- Base of an upright charging post on a barn robot; it ties the post to the deck.
- Datum: the post's centre on the deck's top.
- Post: box section, 63.5 mm (x) by 101.6 mm (y), 3.2 mm wall, stainless, standing centred on this part.
- Deck: M8 threads at x ±46, y ±40, and a 13 mm drain hole at the centre.
- Load: a cow's shove of 300 N from any side, 490 mm above the deck.
- Rain and wash water that get into the post must run out through the deck.
- A socket must reach the screws with the post in place.
- Yearly need: 300.

A shove of 300 N at 490 mm puts 147 N m into the foot. The screws on the far side hold it at a lever of about 96 mm, so two of them share 1.5 kN.

Each screw stands 14 mm outside the post's wall and bends the plate there with 766 N × 14 mm = 11 N m. In 6.35 mm plate, over some 30 mm of width, that is about 55 MPa. I use 304, cut by laser, so it welds to the stainless post and needs no coating.

The outline is 120 × 112 mm with 8 mm corners. It leaves 14 to 16 mm beyond each screw's centre, and 5 mm outside the post's narrow ends for a fillet weld.

A 20 mm hole in the middle drains the post. It is larger than the deck's 13 mm hole, so small errors of position do not block it. The screw holes are 9 mm.

The part in build123d (millimetres):

```python
"""Arm foot."""

from build123d import *

CLEAR = {3: 3.4, 4: 4.5, 5: 5.5, 6: 6.6, 8: 9, 10: 11, 12: 13}  # ISO 273 clearance holes
ARM_FOOT = (120, 112)
ARM_FOOT_T = 6.35
ARM_BOLTS = (92, 80)


def grid(pitch, at=(0, 0)):
    return [(at[0] + i * pitch[0] / 2, at[1] + j * pitch[1] / 2) for i in (1, -1) for j in (1, -1)]


with BuildPart() as foot:
    with BuildSketch():
        RectangleRounded(*ARM_FOOT, 8)
        Circle(10, mode=Mode.SUBTRACT)  # drain
    extrude(amount=ARM_FOOT_T)
    with Locations(*grid(ARM_BOLTS)):
        Hole(CLEAR[8] / 2)

result = foot.part
```
